We need a petrol tank for the engine of a fogging robot, 100 a year, holding at least 1.9 litres. It stands in a sheet-metal pocket that is 160 mm long and 89 mm deep inside. The pocket's rim is 182 mm above the floor. The operator lifts the tank out upward and reads its level through slots in the pocket.

Two plastic fittings are welded into the top: a filler neck with a 29.8 mm spigot under a 44 mm flange, and a hose fitting with a 9.8 mm spigot under a 16 mm flange. The hose comes down 42 mm from the tank's middle, toward the robot's nose, on the long centre line. The neck's place is yours, but its 46 mm cap must turn freely. The cap has a vent valve, which lets air in at 10 mbar but lets vapour out only at 150 mbar. The tank gets jolts, sun and some warmth from the engine.

The pocket sets the footprint. At 156 × 84 mm the tank slides with 2 mm at each end and 5 mm in depth. That holds without pressure: in a warm tank the cap can keep 150 mbar, which bulges each broad wall by 3 mm or more and jams the tank in the pocket. So the operator lets the engine cool, opens the cap to let the pressure out and shuts it again before lifting. I make it 196 mm high, so 14 mm stands above the rim. The rounded shoulders leave only 2 mm of that upright, too little for a grip, so the tank, about 2 kg when full, is lifted by its capped neck. With 3 mm walls it holds 150 × 78 × 190 mm less the corners, about 2.2 litres.

HDPE stands petrol, survives knocks and lets the level show through. It must be a UV-stabilised grade, since plain HDPE turns brittle in the sun. Some vapour passes through it over time, so the tank should be emptied for storage. Rotation moulding needs only a cheap mould, which fits 100 a year; a blow mould would not pay. It also wants generous corners: 14 mm upright and 12 mm at the shoulders.

The neck goes 42 mm behind the middle, opposite the hose. Its flange then ends at 64 mm, just inside the flat top, which stops at 66. Both holes, 30 and 10 mm, are cut after moulding, because a moulded edge would be too rough to weld.

CAD program (CadQuery, mm):

```python
"""Fuel tank."""

import cadquery as cq

PORT_D = 10
FUEL_TANK, FUEL_R, FUEL_WALL, FUEL_NECK_X = (156, 84, 196), (14, 12), 3, 42
FUEL_NECK = (36, 2, 22)


def drill(body, spots, d, depth):
    """Flat-ended holes from each spot along -z."""
    for spot in spots:
        body = body.cut(cq.Workplane("XY", origin=spot).circle(d / 2).extrude(-depth))
    return body


def flask(size, radii, inset=0):
    """A box with rounded corners and rounded shoulders, standing on z = 0."""
    return (
        cq.Workplane("XY", origin=(0, 0, inset))
        .box(
            size[0] - 2 * inset,
            size[1] - 2 * inset,
            size[2] - 2 * inset,
            centered=(True, True, False),
        )
        .edges("|Z")
        .fillet(radii[0] - inset)
        .faces("|Z")
        .edges()
        .fillet(radii[1] - inset)
    )


def neck_hole(neck):
    return neck[0] - 6


FUEL_PORT = (-FUEL_NECK_X, 0, FUEL_TANK[2])

part = flask(FUEL_TANK, FUEL_R).cut(flask(FUEL_TANK, FUEL_R, FUEL_WALL))
part = drill(part, [(FUEL_NECK_X, 0, FUEL_TANK[2])], neck_hole(FUEL_NECK), 6)
part = drill(part, [FUEL_PORT], PORT_D, 6)

result = part
```
